- Holds up the head of a rowing machine, where the pull strap turns over a pulley. 20,000 needed a year.
- Datum: the point where the mast's axis meets the top of an 80 mm wide beam. The axis leans 10.5° forward from square to the beam.
- Two head plates lie on the mast's sides, 50 mm apart. They carry the pulley's axle 357 mm up the mast and 87 mm behind its axis.
- A hard pull loads that axle with 384 N rearward, square to the mast, and 473 N down along it.
- Two side plates stand 80 mm apart about the mast. A 14 mm bar can tie it to them 190 mm up.
- Indoor use, 1.4 million pulls.
- The maker cuts, drills and welds steel tube.

The pulley's load bends the mast rearward. At the foot that is 384 × 357 + 473 × 87 = 178 N·m, all of it into the weld on the beam. The tie bar 190 mm up shortens the lever: above it the mast carries 384 × 167 + 473 × 87 = 105 N·m.

Stock box tube of S235, 50 x 25 x 1.5 mm, fits between the head plates without packing. Its 50 mm faces stand front and back, where they work hardest in bending.

The tie passes through 14 mm holes in the two 25 mm side walls. They lie about the neutral axis and cost only 3% of the section modulus, which leaves about 1,750 mm³. The stress there is 60 MPa in bending and about 63 with the push down the tube, low enough for a welded joint loaded at every stroke.

The tube is 396 mm long, so the head plates have wall to weld to above and below the pulley's height. The foot is mitred 10.5° to sit on the beam, and the top is square.

CAD program (OpenSCAD, mm):

```openscad
// Mast.

$fn = 96;

TUBE_WALL = 1.5;
MAST = [25, 50, 3];
MAST_LEAN = 10.5;
MAST_L = 396;
MAST_TIE_AT = 190;
BOSS_D = 14;

width = MAST[0];
depth = MAST[1];
corner_r = MAST[2];
spare = width * tan(MAST_LEAN);
eps = 0.01;

module outline(inset = 0) {
    offset(r = corner_r - inset)
        square([width - 2 * corner_r, depth - 2 * corner_r], center = true);
}

module tube() {
    translate([0, 0, -spare])
        linear_extrude(MAST_L + spare)
            difference() {
                outline();
                outline(TUBE_WALL);
            }
}

// The foot is cut parallel to the beam, the top is square to the mast
module foot_cut() {
    rotate([90, 0, 0])
        linear_extrude(2 * depth, center = true)
            polygon([
                [-width, spare],
                [width, -spare],
                [width, -spare - eps],
                [-width, -spare - eps]
            ]);
}

module boss_holes() {
    translate([0, 0, MAST_TIE_AT])
        rotate([90, 0, 0])
            cylinder(d = BOSS_D, h = 2 * depth, center = true);
}

difference() {
    tube();
    foot_cut();
    boss_holes();
}
```
